This housing guards an engine's flywheel and fan at 3,000 rpm and directs the cooling air. Datum: crank axis (y,z in mm) and the mounting plane; depth runs toward the recoil starter.

- It seals through a rubber edge channel on a back plate, whose outline wraps circles (y,z,radius): (0,0,140) (110,-97,18) (20,15,133) (112,135,18) (42,134,44) (-46,134,44) (-110,98,50) (-135,58,54) (-110,-97,18).
- M6 bolts: (-120,118) (-110,-97) (110,-97) (112,135).
- Turning parts: ring gear, radius 126.5 to depth 15; flywheel, radius 118 to depth 54; fan, radius 114 to depth 84; pinion, radius 16 at (-125,58) to depth 15; starter cup, radius 45 to depth 119.
- Air enters through the recoil starter, bolted on at depth 93 by four M6 on a 204 circle, at 45 degrees.
- Air leaves through the plate's window, 112 x 46 at (0,146), and upward into a duct over y ±54, depth 11 to 45.
- Rope pull 250 N; 3,000 a year.

One shell has to be guard, air duct and support for the recoil starter. Drawn from 1 mm DC01 it has no joints to leak air, and 3,000 a year justify the dies. The 93 mm depth calls for walls leaning 3 degrees and a 20 mm front edge. The flange's tight 2 mm radius is restruck afterwards.

Round the crank the wall starts at radius 134, which leaves nearly 6 mm to the ring gear. It bulges over the pinion and rises at the top to cover the plate's window. The front's inside is 8 mm clear of the fan.

The flange follows the plate 1.5 mm inside its edge, which leaves room for the rubber. A 168 mm eye admits the air. Two windows of 34 x 51 mm feed the duct, with a 6 mm strip between them. Sheet this thin can't hold a thread, so the four holes for the recoil starter are 8.7 mm, for clinch nuts. The nuts stand 4 mm inside, in front of the fan's blades. Through the starter's 1 mm flange an M6 x 8 bolt ends 2 mm short of the fan and a 10 mm bolt would touch it, so the bolts must be no longer than 8 mm.

The model, in CadQuery:

```python
"""Fan shroud. The crank axis is x; the mounting plane is at x = -196, and depth runs toward -x."""

from math import acos, atan2, cos, degrees, dist, radians, sin, tan
import cadquery as cq

DECK_HOLE = 7
CLINCH_HOLE = 8.7
SKIN, TIGHT_DIE = 1, 2  # drawn sheet; radius at a restruck flange
RING_M = 2.5
RING_TEETH = 100
PINION_TEETH = 10
STARTER_ANGLE = 155
SHROUD_X, SHROUD_FACE = -196, -289
SHROUD_BOLTS = [(-120, 118), (-110, -97), (110, -97), (112, 135)]
RECOIL_PCD = 204


def polar(r, angle, about=(0, 0)):
    return about[0] + r * cos(radians(angle)), about[1] + r * sin(radians(angle))


def belt(circles, inset=0, z=0):
    """The outline that runs anticlockwise round circles (u, v, r); a negative r is a hollow corner."""
    cs = [((u, v), r - inset) for u, v, r in circles]
    normals = [degrees(atan2(b[1] - a[1], b[0] - a[0]) - acos((ra - rb) / dist(a, b))) for (a, ra), (b, rb) in zip(cs, cs[1:] + cs[:1])]
    sketch = cq.Workplane("XY", origin=(0, 0, z))
    for k, (centre, r) in enumerate(cs):
        turn = (normals[k] - normals[k - 1]) % 360 - (360 if r < 0 else 0)
        start, middle, end = [polar(r, normals[k - 1] + turn * f, centre) for f in (0, 0.5, 1)]
        sketch = sketch.lineTo(*start) if k else sketch.moveTo(*start)
        sketch = sketch.threePointArc(middle, end)
    return sketch.close()


def box_circles(w, h, r, about=(0, 0)):
    return [(about[0] + i * (w / 2 - r), about[1] + j * (h / 2 - r), r) for i, j in ((1, -1), (1, 1), (-1, 1), (-1, -1))]


def boss(circles, depth, draft, edge, inset=0, start=0):
    """A drafted block on XY with a rounded top edge; inset gives the same block that much smaller all round."""
    side = lambda z: inset / cos(radians(draft)) + z * tan(radians(draft))
    top = depth - inset
    block = cq.Workplane(obj=cq.Solid.makeLoft([belt(circles, side(z), z).val() for z in (start, top)], True))
    return block.faces(">Z").edges().fillet(edge - inset) if edge > inset else block


def on_flange(block, z, r):
    """The block standing on a wide slab whose top is at z, blended into it."""
    slab = cq.Workplane("XY", origin=(0, 0, z - 10)).box(1000, 1000, 10, centered=(True, True, False))
    return (
        block.union(slab)
        .edges()
        .filter(lambda e: abs(e.Center().z - z) < 1e-3 and e.Length() < 999)
        .fillet(r)
    )


def drawn(form, flange, die=3):
    """A deep-drawn shell with its flange on XY; form(inset) gives the block that it covers."""
    inside = on_flange(form(SKIN), 0, die + SKIN)
    outside = on_flange(form(0), SKIN, die)
    return outside.cut(inside).intersect(flange)


STARTER = polar(RING_M * (RING_TEETH + PINION_TEETH) / 2, STARTER_ANGLE)
SHROUD = [(0, 0, 134), (20, 15, 125), (134, 150, -50), (42, 134, 38), (-42, 134, 38), (-116, 135, -30), (*STARTER, 44), (-165, -8, -30)]
BACK_PLATE = [(0, 0, 140), (110, -97, 18), (20, 15, 133), (112, 135, 18), (42, 134, 44), (-46, 134, 44), (-110, 98, 50), (-135, 58, 54), (-110, -97, 18)]

# A sketch plane that looks at the recoil end; its u is -y.
TOWARD_RECOIL = cq.Plane(origin=(SHROUD_X, 0, 0), xDir=(0, -1, 0), normal=(-1, 0, 0))


def flipped(circles):
    return [(-u, v, r) for u, v, r in circles[::-1]]


FAN_EYE = 168
HEAD_BLAST, BLAST_REACH = [(SHROUD_X - 28, y) for y in (-28.5, 28.5)], (155, 180)  # two windows in its top, under the head's duct


def shroud_form(inset):
    depth = SHROUD_X - SHROUD_FACE
    field = (
        boss(box_circles(98, 30, 7, (0, 128)), 2.5, 40, 0, -inset, -1)
        .rotate((0, 0, 0), (0, 1, 0), 180)
        .translate((0, 0, depth))
    )
    return boss(flipped(SHROUD), depth, 3, 20, inset, -2).cut(field)


flange = belt(flipped(BACK_PLATE), 1.5, -1).extrude(300)
shell = drawn(shroud_form, flange, TIGHT_DIE)
shroud = cq.Workplane(obj=shell.val().moved(cq.Location(TOWARD_RECOIL)))

deck_holes = (
    cq.Workplane("YZ", origin=(SHROUD_X, 0, 0))
    .pushPoints(SHROUD_BOLTS)
    .circle(DECK_HOLE / 2)
    .extrude(-2)
)
fan_eye = cq.Workplane("YZ", origin=(SHROUD_FACE, 0, 0)).circle(FAN_EYE / 2).extrude(2)
clinch_holes = (
    cq.Workplane("YZ", origin=(SHROUD_FACE, 0, 0))
    .polarArray(RECOIL_PCD / 2, 45, 360, 4)
    .circle(CLINCH_HOLE / 2)
    .extrude(2)
)
windows = (
    cq.Workplane("XY", origin=(0, 0, BLAST_REACH[0]))
    .pushPoints(HEAD_BLAST)
    .rect(34, 51)
    .extrude(BLAST_REACH[1] - BLAST_REACH[0])
    .edges("|Z")
    .fillet(6)
)

result = shroud.cut(deck_holes).cut(fan_eye).cut(clinch_holes).cut(windows)
```
